The piece joins two folding blades to a drone's rotor. Its underside is the datum, on the rotor's axis.

Below: a flat cap with M4 threads at x ±11, y ±14, and a centring head on the shaft, 17.96 mm across and 2 mm high. Each blade turns on a steel bush at x ±38: 10 mm body, with a 13 x 1.5 mm flange at its lower end that may not touch the cap. Blade roots are 6 mm thick with a 12 mm radius; their washers start 5.5 mm above the datum. A flat bar joins the bushes' upper ends, its underside at 13.3 mm, and must rest only on them. Blades fold by 94 degrees either way and should be stopped soon after.

At 3,800 rpm each blade pulls outward with 1.4 kN and lifts 74 N; the drive gives 6 N m. Both blades must run in one plane. Chemical spray. 12,000 a year.

Tracking comes first: both blades run in one plane only if the face, the pilot, the bush seats and the arms' tops, on which the blades' washers lie, agree. So I die cast the hub in A380 aluminium and then mill the first three in one set-up. The pilot recess is 18 mm across and 2.3 mm deep, and the seats are 1.7 mm deep, which keeps the flanges off the cap.

The arms' tops are milled too. Left as cast, they would miss the need for one plane: a slope of 0.1 mm across a 20 mm washer moves the blade's tip, 343 mm from its bush, by 1.7 mm. So the casting has 0.4 mm of stock on these tops, from x ±26 outward, which keeps the cutter 2 mm off the post. They are milled back to 5.5 mm with the hub standing on its milled face, and parallel to it within 0.02 mm across a washer, which leaves 0.3 mm at the tip.

The arms are 20 mm wide and 5.5 mm thick. Beside a bush, and less its seat, about 48 mm² remains. If the hub took all of a blade's 1.4 kN, that would be 30 MPa of plain tension, a fraction of the alloy's yield. The middle widens to 33 x 39 mm round the four screws.

Between the blades stands a post, 48 x 16 mm. It clears the round roots by 2 mm and stops a blade that folds too far. It ends 0.3 mm under the bar, so the bar sits on the bushes alone. Two pockets lighten it and even out the casting's walls.

CAD program (OpenSCAD, mm):

```openscad
// Propeller hub.

$fn = 96;

DIE_DRAFT = 2;
QUARTERS = [[1, 1], [-1, 1], [-1, -1], [1, -1]];
SIDES = [1, -1];
SHAFT_HEAD = 18;
SHAFT_HEAD_H = 2;
PROP_SCREWS = [for (q = QUARTERS) [q.x * 11, q.y * 14]];
BLADE_PIVOT = 38;
PROP_BASE = 5.5;
PROP_BAR_W = 20;
POST_HALF = [24, 8];
ROOT_T = 6;
BUSH_D = 10;
BUSH_FLANGE = 1.5;
WASHER_T = 0.5;
BUSH_HEAD = 13;
DISC_H = 0.8;
DISC_Z = PROP_BASE + 2 * WASHER_T + ROOT_T;
BAR_Z = DISC_Z + DISC_H;
BUSH_SEAT = BUSH_FLANGE + 0.2;
PILOT_DEPTH = SHAFT_HEAD_H + 0.3;
eps = 0.01;

function lean(depth, angle) = abs(depth) * tan(angle);

// A boss or hole of diameter d at z0, narrowing toward z1 by the draft.
module peg(z0, z1, d, draft = 0) {
    foot = d / 2;
    tip = d / 2 - lean(z1 - z0, draft);
    translate([0, 0, min(z0, z1)])
        cylinder(h = abs(z1 - z0), r1 = z1 > z0 ? foot : tip, r2 = z1 > z0 ? tip : foot);
}

// A rounded panel from z0 to z1, narrowing by the draft.
module panel(w, h, radius, z0, z1, draft) {
    hull()
        for (q = QUARTERS)
            translate([q.x * (w / 2 - radius), q.y * (h / 2 - radius), 0])
                peg(z0, z1, 2 * radius, draft);
}

module prop_base() {
    w = 2 * PROP_SCREWS[0].x + 11;
    h = 2 * PROP_SCREWS[0].y + 11;
    panel(2 * BLADE_PIVOT + PROP_BAR_W, PROP_BAR_W, PROP_BAR_W / 2, 0, PROP_BASE, DIE_DRAFT);
    panel(w, h, 5, 0, PROP_BASE, DIE_DRAFT);
    // the draft rounds the inner corners, from sharp at the underside
    difference() {
        translate([-w / 2, -PROP_BAR_W / 2, 0])
            cube([w, PROP_BAR_W, PROP_BASE]);
        for (q = QUARTERS)
            translate([q.x * w / 2, q.y * PROP_BAR_W / 2, 0])
                cylinder(h = PROP_BASE + eps, r1 = 0, r2 = lean(PROP_BASE + eps, DIE_DRAFT));
    }
}

// The post between the blades is their stop, and stays clear of the bar.
module propeller_hub() {
    x = POST_HALF.x;
    y = POST_HALF.y;
    difference() {
        union() {
            prop_base();
            panel(2 * x, 2 * y, 2, PROP_BASE, BAR_Z - 0.3, DIE_DRAFT);
        }
        for (s = SIDES)
            translate([s * (1.5 + x - 3) / 2, 0, 0])
                panel(x - 3 - 1.5, 2 * (y - 3), 1.5, BAR_Z, PROP_BASE - 1, 3);
        for (s = SIDES)
            translate([s * BLADE_PIVOT, 0, 0]) {
                peg(-eps, BUSH_SEAT, BUSH_HEAD + 1);
                peg(PROP_BASE + eps, -eps, BUSH_D);
            }
        peg(-eps, PILOT_DEPTH, SHAFT_HEAD);
        for (p = PROP_SCREWS)
            translate(p)
                peg(PROP_BASE + eps, -eps, 4.7 + 2 * lean(eps, DIE_DRAFT), DIE_DRAFT);
    }
}

propeller_hub();
```
